This piece covers the back of the right hand in an air-driven therapy glove and anchors five finger actuators.

Datum: the hand's centre line at the wrist seam, x toward the fingers, y toward the thumb, heights from the side seams. The side edges run through y = -34 and 42 at x = 0, -54 and 56 at x = 16, -64 and 65 at x = 32, and -67 and 69 at x = 47. A palm piece joins them up to x = 32, a cuff joins at x = 0, and a knuckle piece and the cloths of thumb and little finger join the front edge at x = 47. The hand's crown stands 23 to 26 mm high.

The actuators' inlet feet sit at (24, 51), (39, 18), (42, -6), (36, -28) and (29, -47), and each pulls with up to 17 N. The glove is worn on bare skin for hours. Sewing time is dear.

The hand is domed both ways here, widening from 76 mm at the wrist to 136 mm at the front in only 47 mm. A flat blank would need darts, and darts mean sewing time and ridges under the actuators' feet. I stretch one piece of neoprene cloth over a last instead and set it there with heat, so it keeps the dome without a seam. Stretched cold, it would spring back once off the last.

The cloth is 2 mm thick. It is soft on skin, yet firm enough to hold the tacks of five feet that pull with 17 N each.

The outside crown runs between 25 and 28 mm above the side seams, following the hand. Toward the front the thumb side drops early, to 10.5 mm at y = 49, so the cloth lies on the root of the thumb and doesn't bridge it. The front edge stays high across the three middle fingers, where the knuckle piece continues.

The part in CadQuery (millimetres):

```python
"""Back panel. The wrist seam lies at x = 6, so each x here is 6 more than in the brief; z = 0 is the height of the side seams."""

import math
import cadquery as cq

CLOTH_T = 2
BACK_ROWS = [  # x, and the points (y, height over the rim) from the little finger's side to the thumb's
    (6, [(-34, 0), (-32, 11.5), (-24, 21.5), (-11, 27), (4, 28), (19, 27), (32, 21.5), (40, 11.5), (42, 0)]),
    (22, [(-54, 0), (-52, 13), (-43, 23.5), (-23, 26), (0, 26.5), (24, 26.5), (41, 23), (53, 10), (56, 0)]),
    (38, [(-64, 0), (-63, 15), (-55, 24), (-35, 27), (-4, 25), (28, 26.5), (48, 16.5), (62, 9), (65, 0)]),
    (53, [(-67, 0), (-66, 13), (-57, 19.5), (-37, 25.5), (-4, 26.5), (28, 28), (49, 10.5), (65, 6.5), (69, 0)])]


def arch(rows, less=0):
    """A solid over z = 0, through rows; with less, the room under a cloth of that thickness."""
    grid = [[cq.Vector(x, y, high) for y, high in spots] for x, spots in rows]
    beside = lambda items, n: (items[max(n - 1, 0)], items[min(n + 1, len(items) - 1)])
    sections = []
    for k, row in enumerate(grid):
        spots = []
        for n, spot in enumerate(row):
            (left, right), (rear, front) = beside(row, n), beside(grid, k)
            inward = cq.Vector(0, (right - left).z, (left - right).y * (0 < n < len(row) - 1)).normalized()
            slope = (front[n] - rear[n]).dot(inward) / (front[n] - rear[n]).x
            spots.append(spot + inward * (less * math.hypot(1, slope)))
        ends = [cq.Vector(0, 0, spots[1].z), cq.Vector(0, 0, -spots[-2].z)]
        sections.append(cq.Wire.assembleEdges([
            cq.Edge.makeSpline(spots, tangents=ends, parameters=list(range(len(row))), scale=False),
            cq.Edge.makeLine(spots[-1], spots[0])]))
    return cq.Solid.makeLoft(sections)


rows = BACK_ROWS

cloth = cq.Workplane(obj=arch(rows)).cut(cq.Workplane(obj=arch(rows, CLOTH_T)))

result = cloth
```
